Job: one of two arms that hold a bridge with needle slides and dosing head over a wafer stage, and also form the side walls of a light tower. Datum: middle of the foot on the outer face; x positive away from the wafer, heights from the foot.

The foot stands in a base notch 60 long, 8 deep and 11 high, with M4 threads at x ±24.5, height 5.5. Tower panels, 6 thick, cover both edges from 11 to 256, outer faces at x ±30. Their M3 screws are at heights 31, 133.5 and 236, 4.5 in from the outer face. The bridge's rear face is at x −133.5, from 412.5 to 480 high. It has M3 screws 22.5 above and below its middle and a 3 mm locating dowel at the middle, all 4.5 in.

Below 230 the wafer platen sweeps through the arm's plane up to x −97.5. The two arms share 15 N, acting at x −200. An M4 earth screw is needed inside the tower.

The arm has to stand behind the platen's sweep and still reach the bridge, so it rises as a straight post and then, well above the wafer, slants forward at 52.5° to the horizontal.

It is cut from 8 mm aluminium 6061-T6 plate, flat, with milled edges. Half the load, 7.5 N at 200 mm, puts less than 1 MPa into the post. Stiffness and the edge threads therefore set the size: 8 mm leaves 2 mm of wall beside an M3 thread.

The post is 48 mm wide between the panels and 60 mm wide above them. Bends are rounded, R60 below and R40 above. The tip is 67.5 mm high, as tall as the bridge, and its milled end takes two threads 8.5 mm deep and the pressed dowel.

The base screws are countersunk from outside. The earth thread on the inner face is blind, 5.3 mm deep, so it doesn't show outside.

The model, in OpenSCAD:

```openscad
// Near arm.

$fn = 96;
eps = 0.01;

END_X = 245;  // the tower's middle, from the base's middle
END_L = 60;
PLATE_T = 11;
FOOT_H = 40;
BASE_Z = FOOT_H + PLATE_T;
SIDE_T = 8;  // 2 of wall beside the threads in the plates' edges
EDGE_IN = 4.5;  // these screws, from the outer face: their countersinks keep 1.1 from the panels' edges
ROOT_X = 24.5;  // screws into the base
EDGE_TAP = 7.5;
BRIDGE_TAP = 8.5;
EDGE_GAP = 0.3;
TOWER_Z = 307;
TOWER_PANEL_T = 6;
TOWER_EDGE_Z = [82, 184.5, 287];
ARM_TOP_Z = 531;
ARM_TIP_H = 67.5;
ARM_SLANT = 52.5;
ARM_KNEE_X = 173;
ARM_THROAT_X = 146.5;
ARM_UPPER_R = 40;
ARM_LOWER_R = 60;
BRIDGE_X = 106.5;
BRIDGE_T = 5;
BRIDGE_SCREW_Z = 22.5;
BRIDGE_Z = ARM_TOP_Z - ARM_TIP_H / 2;
// a dowel in each arm's milled tip locates the bridge
BRIDGE_PIN_LENGTH = 8;
BRIDGE_PIN_PROUD = 2.5;
PRESS = 0.02;
LEAD_IN = 0.3;
PIN_D = 3;
// blind earth threads inside the arms (x, z)
WALL_BOND_X = 235;
WALL_BOND_Z = 200;
WALL_BOND_TAP = 5.3;
WALL_BOND_CORE = 6.4;
PITCH = [[2, 0.4], [2.5, 0.45], [3, 0.5], [4, 0.7], [5, 0.8], [6, 1], [8, 1.25]];
CLEAR = [[2, 2.4], [2.5, 2.9], [3, 3.4], [4, 4.5], [5, 5.5], [8, 9]];
SUNK_HEAD = 2.24;  // ISO 10642, times the thread
// rotations that turn +z out of a face
LEFT = [0, -90, 0];
RIGHT = [0, 90, 0];
FAR = [-90, 0, 0];
NEAR = [90, 0, 0];
BOTH = [-1, 1];

module drill(places, out, d, depth) {
    for (p = places)
        translate(p) rotate(out) translate([0, 0, -depth])
            cylinder(d = d, h = depth + eps);
}

// Blind threads; the core hole goes two pitches deeper.
module tap(places, out, m, depth) {
    pitch = lookup(m, PITCH);
    drill(places, out, m, depth);
    drill(places, out, m - pitch, depth + 2 * pitch);
}

// It ends short of the wall's outer face.
module earth_thread(place, out) {
    drill([place], out, 4, WALL_BOND_TAP);
    drill([place], out, 4 - lookup(4, PITCH), WALL_BOND_CORE);
}

// A 90 degree countersink, of radius r at the face.
module sink(places, out, r, depth) {
    for (p = places)
        translate(p) rotate(out) translate([0, 0, -depth])
            cylinder(r1 = r - depth, r2 = r + eps, h = depth + eps);
}

// H7 holes with a lead-in.
module seat(places, out, d, depth) {
    drill(places, out, d, depth);
    sink(places, out, d / 2 + LEAD_IN, 2 * LEAD_IN);
}

module countersink(places, out, m, depth) {
    drill(places, out, lookup(m, CLEAR), depth + eps);
    sink(places, out, SUNK_HEAD * m / 2, (SUNK_HEAD - 1) * m / 2);
}

// Arc of radius r in the corner c between its neighbours a and b.
function fillet(a, c, b, r, steps = 24) =
    let (
        u = (a - c) / norm(a - c),
        v = (b - c) / norm(b - c),
        angle = acos(u * v),
        sweep = 180 - angle,
        t = r / tan(angle / 2),
        centre = c + (u + v) / norm(u + v) * r / sin(angle / 2),
        from = c + u * t - centre,
        to = c + v * t - centre
    )
    [for (i = [0 : steps])
        centre + (from * sin(sweep * (1 - i / steps)) + to * sin(sweep * i / steps)) / sin(sweep)];

slope = tan(ARM_SLANT);
tip_x = BRIDGE_X + BRIDGE_T - END_X;
throat_z = ARM_TOP_Z - ARM_TIP_H;
half = END_L / 2;
inner = END_L / 2 - TOWER_PANEL_T;
knee = [ARM_KNEE_X - END_X, ARM_TOP_Z - BASE_Z];
throat = [ARM_THROAT_X - END_X, throat_z - BASE_Z];
lower_knee = [half, knee[1] - (half - knee[0]) * slope];
lower_throat = [-half, throat[1] - (-half - throat[0]) * slope];
tip_top = [tip_x, knee[1]];
tip_bottom = [tip_x, throat[1]];
rebate_z = TOWER_Z - BASE_Z + EDGE_GAP;
rebate = [[half, 0], [half, PLATE_T], [inner, PLATE_T], [inner, rebate_z], [half, rebate_z]];

module profile() {
    polygon(concat(
        rebate,
        fillet([half, rebate_z], lower_knee, knee, ARM_LOWER_R),
        fillet(lower_knee, knee, tip_top, ARM_UPPER_R),
        [tip_top, tip_bottom],
        fillet(tip_bottom, throat, lower_throat, ARM_UPPER_R),
        fillet(throat, lower_throat, [-half, rebate_z], ARM_LOWER_R),
        [for (i = [len(rebate) - 1 : -1 : 0]) [-rebate[i][0], rebate[i][1]]]
    ));
}

module arm() {
    difference() {
        translate([0, SIDE_T, 0]) rotate([90, 0, 0])
            linear_extrude(height = SIDE_T) profile();
        countersink([for (i = BOTH) [i * ROOT_X, 0, PLATE_T / 2]], NEAR, 4, SIDE_T);
        for (i = BOTH)
            tap([for (z = TOWER_EDGE_Z) [i * inner, EDGE_IN, z - BASE_Z]], i < 0 ? LEFT : RIGHT, 3, EDGE_TAP);
        tap([for (k = BOTH) [tip_x, EDGE_IN, BRIDGE_Z + k * BRIDGE_SCREW_Z - BASE_Z]], LEFT, 3, BRIDGE_TAP);
        seat([[tip_x, EDGE_IN, BRIDGE_Z - BASE_Z]], LEFT, PIN_D - PRESS, BRIDGE_PIN_LENGTH - BRIDGE_PIN_PROUD);
        earth_thread([WALL_BOND_X - END_X, SIDE_T, WALL_BOND_Z - BASE_Z], FAR);
    }
}

arm();
```
